Job: take the motor's torque from a pinion and pass it to the input shaft of a joint reducer in a robot arm.

Datum is the shaft's shoulder, 39.9 mm across. From there the shaft is 32.035 mm in diameter for 32.3 mm, with a 10 x 8 x 28 key centred at 16 mm. A ball bearing with a 30 mm bore follows at once and must sit on the shaft's own step, not on the gear. The bearing's housing is an 80 mm boss whose face stands at 33 mm.

The pinion has 26 teeth of module 2.5, 20°, on an axis 80 mm away; its teeth lie from 1 to 31 mm.

Torque at this gear peaks at 175 N m and reverses at every stop. Speed is up to 2,050 rpm, in grease. Hardened flanks have to be finished by an outside gear shop. Two per robot, 600 a year.

With 80 mm between the axes and 26 teeth on the pinion, this gear gets 38 teeth and is 100 mm across the tips.

A key alone would hammer loose under torque that reverses all day. The bore is therefore ground to 32 H6 and the gear shrunk on. At the loosest, 0.019 mm of interference is left, which over 32 mm still holds about 300 N m by friction. The key only secures it.

The teeth are 28 mm wide, from 2 to 30 mm, and stay 3 mm clear of the bearing's boss. A 50 mm hub stands out by 2 mm on each side. It meets the shoulder at one end and stops 0.3 mm short of the bearing at the other.

Contact stress peaks near 880 MPa, so the steel is 16MnCr5: turned, broached, hobbed and case hardened. The flanks are honed afterwards.

The model, in CadQuery:

```python
"""Input gear. z = 0 is the face of the teeth toward the shaft's shoulder, which lies at z = -2; the bearing follows on +z."""

import math
import cadquery as cq

LEAD_IN = 0.5
BACKLASH = 0.08


def polar(radius, angle):
    return radius * math.cos(math.radians(angle)), radius * math.sin(math.radians(angle))


KEY_WIDTH, KEY_HEIGHT, KEY_SUNK = 10, 8, 5  # DIN 6885, by the shaft's diameter


def flank(module, teeth, radius, backlash=BACKLASH):
    """Half the angle of an involute tooth at a radius."""
    involute, pressure = lambda angle: math.tan(angle) - angle, math.radians(20)
    base = module * teeth / 2 * math.cos(pressure)
    return math.degrees((math.pi / 2 - backlash / module) / teeth + involute(pressure) - involute(math.acos(min(1, base / radius))))


def tip(module, teeth):
    return module * (teeth + 2)


def tooth_gaps(module, teeth, start, end, dedendum=1.25, overrun=0.5):
    """What lies between the teeth of a spur gear or spline; a tooth lies on +x."""
    m, n = module, teeth
    root = m * (n / 2 - dedendum)
    radii = (root, max(root + 0.6 * m, m * n / 2 * 0.94), m * n / 2, tip(m, n) / 2 + 0.3)
    low = [polar(r, flank(m, n, r)) for r in radii]
    high = [polar(r, 360 / n - flank(m, n, r)) for r in radii]
    gap = (
        cq.Workplane("XY")
        .workplane(offset=start - overrun)
        .moveTo(*low[0])
        .lineTo(*low[1])
        .threePointArc(low[2], low[3])
        .lineTo(*high[3])
        .threePointArc(high[2], high[1])
        .lineTo(*high[0])
        .close()
        .extrude(end - start + 2 * overrun)
        .val()
    )
    return cq.Workplane("XY").polarArray(0, 0, 360, n).eachpoint(lambda loc: gap.moved(loc))


MAIN_MODULE = 2.5
INPUT_TEETH = 38
GEAR_START = 0
GEAR_END = 28
INPUT_SHAFT = 32
INPUT_START = -2
INPUT_END = 30
INPUT_HUB = 50

hub, rim, bore = INPUT_HUB / 2, tip(MAIN_MODULE, INPUT_TEETH) / 2, INPUT_SHAFT / 2
keyway_top = bore + KEY_HEIGHT - KEY_SUNK + 0.2

# The (radius, z) of the turned blank with its edges broken
blank = (
    cq.Workplane("XZ")
    .polyline([
        (hub - LEAD_IN, INPUT_START),
        (hub, INPUT_START + LEAD_IN),
        (hub, GEAR_START),
        (rim - LEAD_IN, GEAR_START),
        (rim, GEAR_START + LEAD_IN),
        (rim, GEAR_END - LEAD_IN),
        (rim - LEAD_IN, GEAR_END),
        (hub, GEAR_END),
        (hub, INPUT_END - LEAD_IN),
        (hub - LEAD_IN, INPUT_END),
        (bore + LEAD_IN, INPUT_END),
        (bore, INPUT_END - LEAD_IN),
        (bore, INPUT_START + LEAD_IN),
        (bore + LEAD_IN, INPUT_START),
    ])
    .close()
    .revolve(360, (0, 0), (0, 1))
)

keyway = (
    cq.Workplane("XY", origin=(0, 0, INPUT_START))
    .box(keyway_top, KEY_WIDTH, INPUT_END - INPUT_START, centered=(False, True, False))
)

# After hardening a gear shop power-hones the gear's flanks to grade 6 of ISO 1328, for their 10 m/s.
result = blank.cut(keyway).cut(tooth_gaps(MAIN_MODULE, INPUT_TEETH, GEAR_START, GEAR_END))
```
